- Corner upright of the welded frame of a wheeled heating and cooling circulator, 650 wide and 700 deep outside. Heights are from the floor.
- Side rails, 30 mm square, butt on it with their tops at 133, 510, 1096 and 1736, flush with its inner side. Cross rails join it at 133 and 1736. From 1041 up, a 40 mm rail joins the front pair and a folded channel the rear pair.
- Removable panels lie flush with its two outer faces and start at 85. Panel and fixing take 17 mm of depth, outside the rails.
- The top cover's edge comes down to 1736.
- Load: on an uneven floor, up to 138 kg may pass through one corner.
- The whole machine has a tight mass limit.
- It stays visible, indoors, among people and near wet benches.
- 800 a year.

Rails and panels set the section. A 30 mm rail flush with the inner side, plus 17 mm for panel and fixing, needs 47 mm, so I take 50 mm square tube. Its 3 mm corner radius leaves no sharp edge toward people.

Strength doesn't set the wall. 138 kg is 1350 N, and over the 285 mm2 of a 1.5 mm wall that is 4.7 N/mm2, plus 30 for every 100 mm that it acts off the axis. A 2 mm wall would add about 1.2 kg a post, nearly 5 kg a machine.

The post is 1651 mm long, from the panels' lower edge at 85 to the cover's edge at 1736, so its ends line up with the skin.

I use 304 stainless because the post is in sight and gets splashed, and it welds to the rails without a coating to burn off. Brushed tube is sawn square to length. It has no holes, so all four posts are the same.

CAD program (build123d, mm):

```python
"""Post, upright along z and centred on the origin, which lies 910.5 above the floor."""

from build123d import *

HEIGHT = 1750
SKIRT_Z = 85  # lower edge of posts and panels
CAP_H = 14
POST, POST_WALL, POST_R = 50, 1.5, 3
TOP_Z = HEIGHT - CAP_H


def square_tube(plane, side, wall, r, length):
    with BuildSketch(plane) as section:
        RectangleRounded(side, side, r)
        RectangleRounded(side - 2 * wall, side - 2 * wall, r - wall, mode=Mode.SUBTRACT)
    extrude(section.sketch, amount=length / 2, both=True)


with BuildPart() as post:
    square_tube(Plane.XY, POST, POST_WALL, POST_R, TOP_Z - SKIRT_Z)

result = post.part
```
